Between a drone motor's upper bearing and its rotating bell there is a 3.0 mm gap along the 10 mm shaft. Fill it with a part that stops the bearing's inner ring at that distance below the bell. The bell's own height is set by the shaft, whose circlip bears on the lower bearing from below; the upper bearing floats.

The bearing is a sealed 6900. Its inner ring is 13.8 mm outside, and the fixed outer ring begins at 14.0 mm, with its face level with the inner ring's. Only the inner ring may be touched. The bell's flat underside rests on the other end.

A spring washer under the bearing keeps about 30 N of compression on the part. It turns with the shaft at up to 6,200 rpm. Rain comes in through the bell's vents and must not settle on the bearing's seal. The height matters to a few hundredths, because it adds to the stack that the spring has to take up. We build 3,600 motors a year.

The small end has to stay on a ring only 13.8 mm across, while the seal beside it needs a roof. One stepped ring does both. A 13.5 mm step, 0.8 mm high, bears on the inner ring alone. Above it a 16 mm flange, 2.2 mm thick, overhangs the seal and throws water outward as it spins. The step's height is the flange's clearance over the fixed outer ring.

The 10.2 mm bore slips over the shaft, so the end faces, not the bore, decide how the part sits.

At 30 N strength isn't an issue; rust and height are. Stainless 303 turns freely and stands the wet. The ring is drilled, turned and parted from bar in one go, and the parted face is then ground to bring the 3.0 mm height within 0.03 mm.

The part in build123d (millimetres):

```python
"""Bell spacer. Its step stops the upper bearing's inner ring, and its flange slings water off the seal."""

from build123d import *

BEARING_W = 6
BEARING_Z = (6, 25.5)
BELL_CEILING = 34.5
SPACER_D, SPACER_BORE, SPACER_STEP, SLINGER_D = 13.5, 10.2, 0.8, 16
MIN = (Align.CENTER, Align.CENTER, Align.MIN)
SPACER_H = BELL_CEILING - BEARING_Z[1] - BEARING_W

with BuildPart() as spacer:
    Cylinder(SPACER_D / 2, SPACER_STEP, align=MIN)
    with Locations((0, 0, SPACER_STEP)):
        Cylinder(SLINGER_D / 2, SPACER_H - SPACER_STEP, align=MIN)
    Hole(SPACER_BORE / 2)

result = spacer.part
```
